This bracket joins a vacuum lift's shaft and drive nut to a ball-rail block, the shaft's only guide, and travels 74 mm vertically in dry air; 100 are needed a year. In millimetres from the shaft axis, level with the nut flange's seat: the shaft has a 20 shoulder 20 down and an 11.98 neck ending 0.5 down, below a 15 keeper washer; the 16 nut, its three 3.4 holes on a 23 circle, is 32 forward; the block's face is 24.65 right, centred 6 forward and 40.5 down, with M3 threads 4 deep at 25 × 25 and its reference side 10 back; a sensor flag's two M3 screws are 16 right, 1 and 10 forward. The nut pushes with up to 320 N, end stops press 20 right and 40 forward, and anything over 32 down must stay within 23 forward, clear of a fixed bearing block.

If the shaft jams, the nut bends this bracket with 320 N × 32 mm = 10.2 N·m. I mill it from 6061-T6 aluminium and anodise it: a 20 mm thick head holds shaft and nut, and an 8.5 mm web lies on the block. The head's section through the shaft bore, 26.65 × 20 mm net, would see about 6 MPa if it carried that moment alone.

The shaft sets the head's thickness. It is 0.5 mm more than the neck's length, so the keeper clamps the head against the shoulder. A 1.5 mm slit and two M4 pinch screws close the 12 mm bore on the neck.

A shoulder 4 mm high lies on the block's reference side and sets the shaft parallel to the rail. Through the web, M3×12 screws enter 3.5 mm of the block's threads. The web ends 22 mm forward, 1 mm clear of the bearing block. The nut's bore is 16.5 mm, so the nut can settle on its screw before it is tightened.

The model, in build123d:

```python
"""Carriage."""

import math
from build123d import *

UP = (0, 0, 1)
LEFT = (-1, 0, 0)
RIGHT = (1, 0, 0)
FRONT = (0, 1, 0)
UNDER = (Align.CENTER, Align.CENTER, Align.MAX)
PITCH = {3: 0.5, 4: 0.7, 5: 0.8, 6: 1, 8: 1.25}
CLEAR = {3: 3.4, 4: 4.5, 5: 5.5, 6: 6.6}
LEAD_IN = 0.5
STOCK = 12.7
AXIS_X = -1.5  # the shaft's axis, which is the lift axis
AXIS_Y = 52
WALL_X = 44.5
WALL_IN = WALL_X - STOCK / 2
M3_THREAD = 8
SHAFT_D = 12
RAIL_SEAT = 1
RAIL_X = WALL_IN + RAIL_SEAT
RAIL_Y = 58
BLOCK_W = 32
BLOCK_H = 16
BLOCK_PITCH = 25
BLOCK_Z = 205.5
BLOCK_HOLES = [(a * BLOCK_PITCH / 2, b * BLOCK_PITCH / 2) for a in (-1, 1) for b in (-1, 1)]
CARRIAGE_X = RAIL_X - BLOCK_H  # the face on the block
CARRIAGE_TOP, CARRIAGE_T, CARRIAGE_H, CARRIAGE_WEB, WEB_R = 246, 20, 59, 8.5, 9
CARRIAGE_LEFT, CARRIAGE_BACK, CARRIAGE_FRONT, WEB_FRONT = -14, -18, 46, RAIL_Y + BLOCK_W / 2 - AXIS_Y  # from the lift axis
DATUM_Y, DATUM_W, DATUM_H = RAIL_Y - BLOCK_W / 2 - AXIS_Y, 3.5, 4  # the carriage's shoulder on the block's reference side
PINCH_Y, PINCH_Z, PINCH_THREAD, SLIT = -12, (-5, -15), 12, 1.5
SCREW_OFFSET = 32
NUT_D = 16
NUT_PCD = 23
NUT_SEAT = NUT_D + 0.5
FLAG_X = 14.5
FLAG_SCREW_Y = (53, 62)
FLAG_THREAD = 6


def facing(point, out):
    """The place at point whose z runs along out."""
    return Plane(point, x_dir=FRONT if out[0] else RIGHT, z_dir=out).location


def circle_of(pcd, count, start=0, centre=(0, 0)):
    turns = [math.radians(start + k * 360 / count) for k in range(count)]
    return [(centre[0] + pcd / 2 * math.cos(t), centre[1] + pcd / 2 * math.sin(t)) for t in turns]


def slab(x, y, z, mode=Mode.ADD):
    """A box from and to along each axis."""
    with Locations((x[0], y[0], z[0])):
        Box(x[1] - x[0], y[1] - y[0], z[1] - z[0], align=Align.MIN, mode=mode)


def holes(points, out, d, depth, pointed=False):
    """Holes into the face that looks along out; pointed ones end in the drill's cone."""
    with Locations(*[facing(p, out) for p in points]):
        Cylinder(d / 2, depth, align=UNDER, mode=Mode.SUBTRACT)
        if pointed:
            with Locations((0, 0, -depth)):
                Cone(0, d / 2, 0.3 * d, align=UNDER, mode=Mode.SUBTRACT)


def tapped(points, out, d, depth):
    """Blind threads, drilled three pitches deeper."""
    holes(points, out, d, depth)
    holes(points, out, d - PITCH[d], depth + 3 * PITCH[d], pointed=True)


def seats(points, out, d, depth):
    """Bores with a lead-in at the mouth."""
    holes(points, out, d, depth)
    with Locations(*[facing(p, out) for p in points]):
        Cone(d / 2, d / 2 + LEAD_IN, LEAD_IN, align=UNDER, mode=Mode.SUBTRACT)


NUT_HOLES = circle_of(NUT_PCD, 3)

# Its origin lies on the lift axis in its top face
face = CARRIAGE_X - AXIS_X
with BuildPart() as carriage:
    with BuildSketch(Plane.YZ.offset(face)) as web:
        Polygon((CARRIAGE_BACK, 0), (CARRIAGE_BACK, -CARRIAGE_H), (WEB_FRONT, -CARRIAGE_H), (WEB_FRONT, -CARRIAGE_T),
                (CARRIAGE_FRONT, -CARRIAGE_T), (CARRIAGE_FRONT, 0), align=None)
        fillet(web.vertices().sort_by_distance((WEB_FRONT, -CARRIAGE_T))[0], WEB_R)
    extrude(amount=-CARRIAGE_WEB)
    slab((CARRIAGE_LEFT, face), (CARRIAGE_BACK, CARRIAGE_FRONT), (-CARRIAGE_T, 0))
    # The shoulder lies on the block's ground reference side, and sets the shaft parallel to the rail
    slab((face, face + DATUM_H), (DATUM_Y - DATUM_W, DATUM_Y), (-CARRIAGE_H, 0))
    holes([(face, RAIL_Y - AXIS_Y + y, BLOCK_Z - CARRIAGE_TOP + z) for y, z in BLOCK_HOLES], RIGHT, CLEAR[3], CARRIAGE_WEB)
    # Slit clamp of the shaft
    holes([(0, 0, 0)], UP, SHAFT_D, CARRIAGE_T)
    slab((-SLIT / 2, SLIT / 2), (CARRIAGE_BACK, 0), (-CARRIAGE_T, 0), Mode.SUBTRACT)
    holes([(CARRIAGE_LEFT, PINCH_Y, z) for z in PINCH_Z], LEFT, CLEAR[4], -CARRIAGE_LEFT)
    tapped([(SLIT / 2, PINCH_Y, z) for z in PINCH_Z], LEFT, 4, PINCH_THREAD)
    # The nut floats in its bore until its flange is tightened
    seats([(0, SCREW_OFFSET, 0)], UP, NUT_SEAT, CARRIAGE_T)
    tapped([(x, SCREW_OFFSET + y, 0) for x, y in NUT_HOLES], UP, 3, M3_THREAD)
    tapped([(FLAG_X - AXIS_X, y - AXIS_Y, 0) for y in FLAG_SCREW_Y], UP, 3, FLAG_THREAD)

result = carriage.part
```
